- Job: body of a food-grade servo motor. It holds the stator, joins front cap to rear cover and sheds about 130 W at about 95 °C.
- Datum: front face and shaft axis. Length 96 mm.
- Front cap: 78.96 mm spigot, 7 mm long, with an O-ring 3.5 mm in. Eight M4 screws at (±40, ±23.4) and (±23.4, ±40), reaching 10.5 mm in.
- Stator: steel ring, 78 mm outside, from 31.25 to 56.75 mm, entered from the front; torque 3.8 N m. A 3 × 6 mm dowel 35 mm in clocks it from below. Its coil ends and connections are 75.3 mm across.
- Bearing carrier: 76.96 mm disc seated at 83 mm from behind, four M4 on a 68 mm circle at 45°, reaching 8 mm; 166 N radial.
- Rear cover: 76.9 mm pilot lips, a face O-ring, four M4 at (±40, 23.4) and (±23.4, −40), reaching 10.8 mm.
- Four M6 heads, 10 mm across, pass along the corners on a 100 mm circle.
- Washed daily. 3,000 a year.

The section hardly changes along the length, so I extrude it in 6063-T6, saw it to 96 mm and machine only the bores, ends and holes. It conducts heat well and takes paint.

The profile is 88 mm across the flats. Corner channels leave 7.4 mm from each M6 centre to the nearest wall. Between channel and front register, 2.5 mm of wall remains.

The stator seat is bored to 77.91 mm, 0.09 mm tight. At 95 °C aluminium outgrows steel by 78 × 11·10⁻⁶ × 75 = 0.064 mm, so the ring still grips. Only 0.026 mm is left, so the seat is bored to JS7, ±0.015 mm, and the ring may be at most 0.01 mm under size. A step of 0.65 mm at the seat's end stops it.

Four lugs are extruded inside and bored away except for 10 mm, which takes the carrier's screws. The M4 holes at both ends are blind, 12 mm deep, so they open no path for water. The dowel's hole goes through the wall; it is 0.02 mm tight, and the dowel is sealed in.

The part in FreeCAD (millimetres):

```python
"""Housing. Its front face is at z = 0, its rear at z = -96, and y is up.

LUG_FRONT, CARRIER_Z, DOWEL_Z, STACK_Z and HOUSING_END count from the motor's mounting face, FLANGE_T in front of the housing.
"""

import math
import FreeCAD as App
import Part
from FreeCAD import Vector

HALF = 44                                   # half the width across the flats
SCREW_A, SCREW_B = 40, 23.4                 # the eight screw lines, one each side of every corner
REGISTER_D = 79
REAR_REGISTER_D = 77                        # centres carrier and cover
FLANGE_T = 10
HOUSING_L = 96
LAND, LEDGE = 28, 27.6                      # wall and floor of the corner channels
LAND_R, CHANNEL_R, RIB_R = 2.5, 6.5, 1
RIB_FOOT, SIDE_FLAT, GROOVE = 19.4, 10, (40.6, 17.6)
VOID_D = 76                                 # as extruded
STATOR_D, STATOR_SHRINK = 78, 0.09          # 0.026 of it is left with the housing at 95 C
COIL_ROOM_D = 76.6
LUG_CIRCLE, LUG_R, LUG_BLEND = 68, 4.5, 2   # four lugs that take the carrier
LUG_FRONT, CARRIER_Z = -83, -93
CAP_BORE_L, TAP_DEPTH = 8, 12
DOWEL, DOWEL_TIGHT, DOWEL_Z = (3, 6), 0.02, -45             # ISO 2338, through the underside: it clocks the stator
HOUSING_END = -FLANGE_T - HOUSING_L
COVER_SCREWS = [(SCREW_A, SCREW_B), (-SCREW_A, SCREW_B), (-SCREW_B, -SCREW_A), (SCREW_B, -SCREW_A)]
BODY_SCREWS = [(i * a, j * b) for a, b in ((SCREW_A, SCREW_B), (SCREW_B, SCREW_A)) for i, j in ((1, 1), (-1, 1), (-1, -1), (1, -1))]
STACK_Z, LAMINATION_T, STATOR_SHEETS = -54, 0.5, 51         # STACK_Z is the middle of the stack


def polar(radius, angle):
    return radius * math.cos(math.radians(angle)), radius * math.sin(math.radians(angle))


def both_sides(half):
    """Corners (x, y, radius) of the right half, followed by their mirror images."""
    return half + [(-x, y, r) for x, y, r in reversed(half)]


def both_ends(half):
    """Corners (x, y, radius) of the upper half, followed by their mirror images."""
    return half + [(x, -y, r) for x, y, r in reversed(half)]


def outline(corners):
    """A face through corners (x, y, radius)."""
    points = [Vector(x, y, 0) for x, y, r in corners]
    arcs = []
    for i, (x, y, radius) in enumerate(corners):
        corner = points[i]
        back = (points[i - 1] - corner).normalize()
        ahead = (points[(i + 1) % len(points)] - corner).normalize()
        half_angle = back.getAngle(ahead) / 2
        length = radius / math.tan(half_angle)
        middle = corner + (back + ahead).normalize() * (radius / math.sin(half_angle) - radius)
        arcs.append((corner + back * length, middle, corner + ahead * length))
    edges = []
    for i, arc in enumerate(arcs):
        edges.append(Part.LineSegment(arcs[i - 1][2], arc[0]).toShape())
        edges.append(Part.Arc(*arc).toShape())
    return Part.Face(Part.Wire(edges))


def section(points):
    """A half section (radius, z) to revolve about z."""
    return Part.Face(Part.makePolygon([Vector(r, 0, z) for r, z in points + points[:1]]))


LUG_HOLES = [polar(LUG_CIRCLE / 2, 45 + 90 * k) for k in range(4)]
HOUSING_CORNERS = both_sides(both_ends([(LAND, HALF, LAND_R), (LAND, LEDGE, CHANNEL_R), (HALF, LEDGE, RIB_R), (HALF, RIB_FOOT, RIB_R), (*GROOVE, RIB_R), (HALF, SIDE_FLAT, 4)]))
STACK_L = STATOR_SHEETS * LAMINATION_T
STATOR_SEAT_R = (STATOR_D - STATOR_SHRINK) / 2
HOUSING_FRONT_BORE = [(r, z + FLANGE_T) for r, z in (
    (REGISTER_D / 2 + 0.6, -FLANGE_T), (REGISTER_D / 2, -FLANGE_T - 1.6), (REGISTER_D / 2, -FLANGE_T - CAP_BORE_L), (STATOR_SEAT_R, -FLANGE_T - CAP_BORE_L - 1.5),
    (STATOR_SEAT_R, STACK_Z - STACK_L / 2), (COIL_ROOM_D / 2, STACK_Z - STACK_L / 2), (COIL_ROOM_D / 2, LUG_FRONT), (LUG_CIRCLE / 2 - LUG_R - 1, LUG_FRONT))]
HOUSING_REAR_BORE = [(r, z + FLANGE_T) for r, z in (
    (REAR_REGISTER_D / 2 + 0.3, HOUSING_END), (REAR_REGISTER_D / 2, HOUSING_END + 0.8), (REAR_REGISTER_D / 2, CARRIER_Z), (LUG_CIRCLE / 2 - LUG_R - 1, CARRIER_Z))]


def housing_void():
    wall_r, lug_at = VOID_D / 2, LUG_CIRCLE / 2
    blend_at = wall_r - LUG_BLEND
    # angle at the centre between a lug and the centres of its blends
    swing = math.degrees(math.acos((blend_at ** 2 + lug_at ** 2 - (LUG_R + LUG_BLEND) ** 2) / (2 * blend_at * lug_at)))
    edges = []
    for k in range(4):
        angle = 45 + 90 * k
        lug = Vector(*polar(lug_at, angle), 0)
        blends = []
        for turn in (angle - swing, angle + swing):
            centre = Vector(*polar(blend_at, turn), 0)
            wall = Vector(*polar(wall_r, turn), 0)
            foot = lug + (centre - lug) * (LUG_R / (LUG_R + LUG_BLEND))
            middle = centre + ((wall + foot) * 0.5 - centre).normalize() * LUG_BLEND
            blends.append((wall, middle, foot))
        first, last = blends
        edges.append(Part.Arc(*first).toShape())
        edges.append(Part.Arc(first[2], Vector(*polar(lug_at - LUG_R, angle), 0), last[2]).toShape())
        edges.append(Part.Arc(*reversed(last)).toShape())
        edges.append(Part.Arc(last[0], Vector(*polar(wall_r, angle + 45), 0), Vector(*polar(wall_r, angle + 90 - swing), 0)).toShape())
    return Part.Face(Part.Wire(edges))


housing = outline(HOUSING_CORNERS).extrude(Vector(0, 0, -HOUSING_L))
housing = housing.cut(housing_void().extrude(Vector(0, 0, -HOUSING_L)))
for bore in (HOUSING_FRONT_BORE, HOUSING_REAR_BORE):
    profile = section([(0, bore[0][1]), *bore, (0, bore[-1][1])])
    housing = housing.cut(profile.revolve(Vector(0, 0, 0), Vector(0, 0, 1), 360))
for x, y in BODY_SCREWS:                                                        # M4
    housing = housing.cut(Part.makeCylinder(2, TAP_DEPTH, Vector(x, y, -TAP_DEPTH)))
for x, y in COVER_SCREWS:                                                       # M4
    housing = housing.cut(Part.makeCylinder(2, TAP_DEPTH, Vector(x, y, -HOUSING_L)))
for x, y in LUG_HOLES:                                                          # M4
    housing = housing.cut(Part.makeCylinder(2, HOUSING_L, Vector(x, y, -HOUSING_L)))
housing = housing.cut(Part.makeCylinder((DOWEL[0] - DOWEL_TIGHT) / 2, DOWEL[1], Vector(0, -HALF, DOWEL_Z + FLANGE_T), Vector(0, 1, 0)))

result = housing.removeSplitter()
Part.show(result)
```
